We need the bearing housing that lets a hanging carrier sway sideways, 4° each way, on a fixed pin.

- Pin: 20 mm in diameter, level, with 42 mm free between the plate that it is welded into and its end washer.
- Bearings: two bought flanged plastic bushes, 20.1 mm bore, 23 mm outside, 11.5 mm long over all, with a flange of 30 × 1.5 mm. They need 0.5 mm of float at each end.
- Carrier: two 3 mm stainless plates, square to the pin, with 25 mm between them and centred on the housing.
- Worst load: 985 N down, 200 mm ahead of the housing's middle.
- Urine, dung and wash water; 250 visits a day.
- 100 a year.

Taking two flanges and two floats from the pin's 42 mm leaves 38 mm for the hub. That also lets it stand 3.5 mm proud of each carrier plate, which gives a fillet weld its place.

I use 32 × 5 tube in 304. Its 22 mm bore needs only a light cut to reach the 23 mm seats, which are 12 mm deep for bush bodies of 10 mm. They are reamed after welding, because the heat would pull finished seats out of round.

The load makes 985 × 0.2 = 197 N m. At a seat the wall is still 4.5 mm, the section modulus 2360 mm³ and the stress about 85 MPa, well under the 210 at which 304 yields. Pickling takes the heat tint off the welds, and passivating then restores the surface.

The model, in CadQuery:

```python
"""Swing hub, drawn upright: the pin's axis, which is level in use, lies along Z, and the origin is the hub's middle."""

import cadquery as cq

FLOAT = 0.5
HEAD_BUSH = dict(bore=20.1, d=23, length=11.5, flange=30, flange_t=1.5)
HEAD_HUB, HUB_SEAT = dict(d=32, wall=5), 12
HEAD_HUB_LENGTH = 38

SWING_JOURNAL = HEAD_HUB_LENGTH + 2 * (HEAD_BUSH["flange_t"] + FLOAT)


def hub(gap, pipe, bush):
    """A tube with a bush's seat in each end, for a fork of that gap."""
    half = gap / 2 - bush["flange_t"] - FLOAT
    return (
        cq.Workplane("XY")
        .circle(pipe["d"] / 2)
        .circle(pipe["d"] / 2 - pipe["wall"])
        .extrude(half, both=True)
        .faces(">Z").workplane().hole(bush["d"], HUB_SEAT)
        .faces("<Z").workplane().hole(bush["d"], HUB_SEAT)
    )


result = hub(SWING_JOURNAL, HEAD_HUB, HEAD_BUSH)
```
